This piece closes the rear of a shuttle's frame and slides in between two side beams. Measure x rearward from the shuttle's centre and z from the rail, in mm.

- Beams: inner faces at y ±182, with M5 threads at x 390, z 125. Their ledges, tops at z 37, have 5.5 holes at x 287 and 390, y ±165, for screws from below.
- Energy store: 2.4 kg, 112 x 222, with M5 threads in its feet at x 302 and 382, y ±95.
- Guide-roller member: hangs underneath on M5 screws at x 365 and 390, y ±135.
- Bumper bar: M5 studs at y ±160, z 71.5.
- Cover panel: inner face at x 408, M4 studs at y ±150, z 118 and 136.
- Main switch: 22.3 hole with a 3.2 notch below, at y 0, z 140.

Rollers and bumper each push with about 150 N. 300 a year.

Everything here hangs on a floor and an upright wall, so one folded sheet does it: 5052 aluminium, 3 mm, laser-cut and bent to a 4 mm inside radius.

The floor runs from x 272 to the wall at 408 and lies on the beams' ledges. It is 349 mm wide, which keeps it 7.5 mm clear of each beam. The wall rises to z 160, above the switch. Between z 55 and 135 it is wider, and its ends fold forward as ears that lie against the beams. The ear screws thus hold the wall upright when the bumper is hit. Over the ears the piece is 363 ±0.5 mm wide. At 364 mm, just the gap between the beams, it would have no play to slide in; 363 mm leaves 0.5 to 1.5 mm in all, and the ear screws then draw up the gap that is left.

Screws for the ledges and the roller member come from below. Their eight holes are 6.4 mm for clinch nuts, which give a full M5 thread that a 3 mm sheet lacks. The other holes are plain clearance.

The model, in build123d:

```python
"""Rear frame."""

import math
from build123d import *

CLEAR = {3: 3.4, 4: 4.5, 5: 5.5, 6: 6.6}
CLINCH = (6.4, 8.7, 2)  # self-clinching nut M5: shank, body, height
EDGE_BREAK = 0.3  # pieces too long to tumble have their cut edges brushed off so far
SHEET, BEND_R = 3, 4
BEAM_Y = 185
BEAM_IN = BEAM_Y - SHEET
FLOOR_Z = 37
FLOOR_X = 272
FLOOR_TOP = FLOOR_Z + SHEET
FLOOR_SCREW_X, FLOOR_SCREW_Y = (287, 390), 165
EAR_X, EAR_Z, EAR_SCREW = 380, (55, 135), (390, 125)
EAR_Y = BEAM_IN - 0.5  # play to slide in between the beams; the width over both ears is held to 363 ±0.5
TAIL_SCREW_X, TAIL_SCREW_Y = (365, 390), 135
BAR_H = 37
END_BAR_Z = 53
BAR_STUD_Y = 160
NOTCH_Z = 153
REAR = dict(end=410, top=231, bevel=(25, 18), rim=((380, NOTCH_Z), (392, 161)), window=(378, 36), wall=408, bar=443, studs=(118, 136))  # only wall and studs shape this piece
PANEL_STUD_Y = 150
REAR_WALL_Z = 160
STORE_AT = (342, 0)
STORE_SCREWS = (80, 190)
SWITCH_Z = 140
SWITCH_HOLE = 22.3
SWITCH_NOTCH = (3.2, 13)
UP = (0, 0, 1)
FORE = (1, 0, 0)
TOP = (Align.CENTER, Align.CENTER, Align.MAX)
SIDES = (1, -1)


def at(x, y, z, axis=UP, across=None):
    """A place whose own z points along axis and whose own x along across."""
    return Location(Plane((x, y, z), x_dir=across, z_dir=axis))


TAIL_SCREWS = [(x, s * TAIL_SCREW_Y) for s in SIDES for x in TAIL_SCREW_X]
STORE_HOLES = [(i * STORE_SCREWS[0] / 2, j * STORE_SCREWS[1] / 2) for i in SIDES for j in SIDES]


def drilled(d, depth):
    Cylinder(d / 2, depth, align=TOP, mode=Mode.SUBTRACT)


def break_edges(piece, thickness, size):
    """Chamfers a sheet's cut edges on both faces, but not its round holes. A size of 0 leaves them as the laser does."""
    if not size:
        return
    normals = {}
    for face in piece.faces():
        for edge in face.edges():
            normals.setdefault(edge, []).append(face.normal_at(edge.position_at(0.5)))
    square = [edge for edge, (a, *others) in normals.items() if any(abs(a.dot(b)) < 0.2 for b in others)]
    chamfer([edge for edge in square if not edge.is_closed and edge.length > thickness + 0.1], size)


def outline(points, radius=0):
    """A flat shape through points; a third number, or else radius, rounds that corner."""
    with BuildSketch() as shape:
        Polygon(*[p[:2] for p in points], align=None)
        for p in points:
            if r := p[2] if len(p) > 2 else radius:
                fillet(shape.vertices().sort_by_distance((*p[:2], 0))[0], r)
    face = shape.face()
    return face if face.normal_at().Z > 0 else -face


def folded(line, thickness, radius):
    """The section of a folded sheet: one face follows the line, the metal lies to its left."""
    points = [Vector(p) for p in line]
    ways = [(b - a).normalized() for a, b in zip(points, points[1:])]
    lefts = [Vector(-w.Y, w.X) for w in ways]
    back = [p + (a + b) * (thickness / (1 + a.dot(b))) for p, a, b in zip(points, lefts[:1] + lefts, lefts + lefts[-1:])]
    turns = [0, *[math.copysign(1, a.cross(b).Z) for a, b in zip(ways, ways[1:])], 0]
    face = [(p.X, p.Y, abs(t) * radius + (t > 0) * thickness) for p, t in zip(points, turns)]
    other = [(p.X, p.Y, abs(t) * radius + (t < 0) * thickness) for p, t in zip(back, turns)]
    return outline(face + other[::-1])


def end_frame(hood, top, edge_break):
    """A drawer between the beams: a floor and an end wall with two ears."""
    x, edge = hood["wall"], EAR_Y - SHEET - BEND_R
    with BuildPart() as ears:
        line = [(EAR_X, -EAR_Y), (x, -EAR_Y), (x, EAR_Y), (EAR_X, EAR_Y)]
        extrude(Plane.XY.offset(EAR_Z[0]) * folded(line, SHEET, BEND_R), amount=EAR_Z[1] - EAR_Z[0])
        break_edges(ears, SHEET, edge_break)
    with BuildPart() as frame:
        extrude(Plane.XZ * folded([(FLOOR_X, FLOOR_Z), (x, FLOOR_Z), *top], SHEET, BEND_R), amount=edge, both=True)
        break_edges(frame, SHEET, edge_break)
        add(ears.part)
        with Locations([at(x, s * BAR_STUD_Y, END_BAR_Z + BAR_H / 2, FORE) for s in SIDES]):
            drilled(CLEAR[5], SHEET)
        with Locations([(u, s * FLOOR_SCREW_Y, FLOOR_TOP) for s in SIDES for u in FLOOR_SCREW_X]):
            drilled(CLINCH[0], SHEET)
        with Locations([at(EAR_SCREW[0], s * EAR_Y, EAR_SCREW[1], (0, s, 0)) for s in SIDES]):
            drilled(CLEAR[5], SHEET)
        with Locations([at(x, s * PANEL_STUD_Y, z, FORE) for s in SIDES for z in hood["studs"]]):
            drilled(CLEAR[4], SHEET)
    return frame.part


edge_break = EDGE_BREAK

with BuildPart() as frame:
    add(end_frame(REAR, [(REAR["wall"], REAR_WALL_Z)], edge_break))
    with Locations([(STORE_AT[0] + x, STORE_AT[1] + y, FLOOR_TOP) for x, y in STORE_HOLES]):
        drilled(CLEAR[5], SHEET)
    with Locations([(*p, FLOOR_TOP) for p in TAIL_SCREWS]):
        drilled(CLINCH[0], SHEET)
    with BuildSketch(Plane.YZ.offset(REAR["wall"])):
        with Locations((0, SWITCH_Z)):
            Circle(SWITCH_HOLE / 2)
            Rectangle(*SWITCH_NOTCH, align=(Align.CENTER, Align.MAX))
    extrude(amount=-SHEET, mode=Mode.SUBTRACT)

result = frame.part
```
